This ring sets the height between two stator discs in a turbomolecular pump, at 800 a year, and pinches their rims. It stands on a disc 0.5 mm thick and 143.2 mm across, made in two loose halves that it must hold together, and its upper face, 17.5 mm above that disc, carries the next disc or the housing's shoulder.

The ring under the disc ends in a step 143.4 mm across and 2 mm high for centring, and the ring above brings a skirt of 143.5 mm bore that reaches 1.5 mm below this one's upper face. Rotor blades 138 mm across spin inside at 33,000 rpm, and a housing of 146 mm bore slides down over the finished stack, in high vacuum.

Height error adds up through a stack of such rings, so parallel end faces matter most. A ring turned from 6061-T6 tube gives them cheaply, and it expands with the rest of an aluminium pump.

The bore is 139.2 mm, 0.6 mm from the blades. At the foot a 2 mm skirt of 143.5 mm bore surrounds the two halves, with 0.15 mm of play all round. It reaches on past the disc and overlaps the step below by 1.5 mm, so one feature holds the halves and centres the rings. It ends 0.5 mm above the lower ring's shoulder, so the clamping force goes through the disc's rim and not through the skirt.

The top repeats the 143.4 mm step for the next ring. The outside is 145.9 mm, a slip fit in the housing, and its upper edge is bevelled so that the housing finds its way down.

CAD program (FreeCAD, mm):

```python
"""Upper spacer."""

import FreeCAD as App
import Part
from FreeCAD import Vector

SLIP = 0.1
EDGE = 0.5
BORE_D = 146
GAP = 1
STAGE_HIGH = 8
STATOR_T = 0.5
SPACER_BORE, SPACER_STEP, SKIRT = 139.2, 143.5, 2


def turned(*corners):
    """A body of revolution about z, through corners (diameter, height)."""
    points = [Vector(d / 2, 0, z) for d, z in corners]
    profile = Part.Face(Part.makePolygon(points + points[:1]))
    return profile.revolve(Vector(0, 0, 0), Vector(0, 0, 1), 360)


high, outside, step = 2 * (STAGE_HIGH + GAP) - STATOR_T, BORE_D - SLIP, SPACER_STEP - SLIP

result = turned((SPACER_BORE, 0), (SPACER_STEP, 0), (SPACER_STEP, -SKIRT), (outside, -SKIRT),
                (outside, high - SKIRT - 1), (outside - EDGE, high - SKIRT), (step, high - SKIRT),
                (step, high), (SPACER_BORE, high))
Part.show(result)
```
